Two contacts, 8 mm apart, bring 1.3 A at 8.4 V from a charger's plug into a sealed underwater pod; with 40,000 robots a year, that makes 80,000. Seen from the mouth of the charging socket, which nothing may pass, the socket's floor is 5 mm in and the pod's inner face 7.5 mm in, with a 2.15 mm hole between them. On the inner face a wall encloses an oval well for both contacts, 15 × 7 mm and 4.5 deep. A circuit board with 2.2 mm holes lies from 13 to 14.6 mm in. The charger fits contacts 2 mm across. Each one has to stand the push of the plug, keep water out for good, and not corrode in a wet socket.

The plug pushes inward, so something must hold the contact from behind. A collar, 3.6 mm across and 1.2 thick, sits on the pod's inner face at 7.5 mm from the tip. Epoxy poured into the well covers it, takes the push and seals the hole. The two collars stay 4.4 mm apart.

The shank is a plain 2 mm round, 16.5 mm long. Its tip ends level with the socket's mouth, and its tail passes the board by 1.9 mm for soldering. At 1.3 A it carries only 0.4 A/mm², so the plug sets the diameter, not the current.

A thin round with one collar is a typical cold-headed shape: wire is cut and the collar upset, with hardly any waste. Brass C260 heads well and conducts, and gold plating keeps the wet tip clean, over a layer of nickel that stops the brass from corroding through the gold's pores. Both ends have 0.3 mm chamfers, which lead into the plug and the board.

The part in build123d (millimetres):

```python
"""Charging pin: set through the pod's floor up to its collar, potted in epoxy, and soldered into the board.
Its tip lies on z = 0, level with the socket's mouth, and +Z points into the pod. The constants ending in _Z and _TOP are heights in the robot, above the pool's floor."""

from build123d import *

SMALL_WALL = 2.5
SOCKET_TOP = 36.5
PIN_D = 2
RECESS_Z = 31.5
PIN_Z = RECESS_Z
PIN_TOP = 48
PIN_COLLAR_Z = SOCKET_TOP + SMALL_WALL


def outline(points):
    """A sketch through corners (x, y), or (x, y, radius) where they are rounded."""
    with BuildSketch() as sketch:
        with BuildLine():
            Polyline(*[p[:2] for p in points], close=True)
        make_face()
        for x, y, *radius in points:
            if radius and radius[0] > 0:
                fillet(sketch.vertices().sort_by_distance((x, y, 0))[0], radius[0])
    return sketch.sketch


def turned(points):
    """A solid of revolution about Z through (radius, z) corners."""
    with BuildPart() as body:
        revolve(Plane.XZ * outline(points), Axis.Z)
    return body.part


PIN_COLLAR = (3.6, 1.2)
tip = PIN_Z
collar = PIN_COLLAR_Z

r, z, length, (d, h) = PIN_D / 2, collar - tip, PIN_TOP - tip, PIN_COLLAR
with BuildPart() as pin:
    add(turned([(0, 0), (r - 0.3, 0), (r, 0.3), (r, z), (d / 2, z, 0.2), (d / 2, z + h, 0.2), (r, z + h), (r, length - 0.3), (r - 0.3, length), (0, length)]))

result = pin.part
```
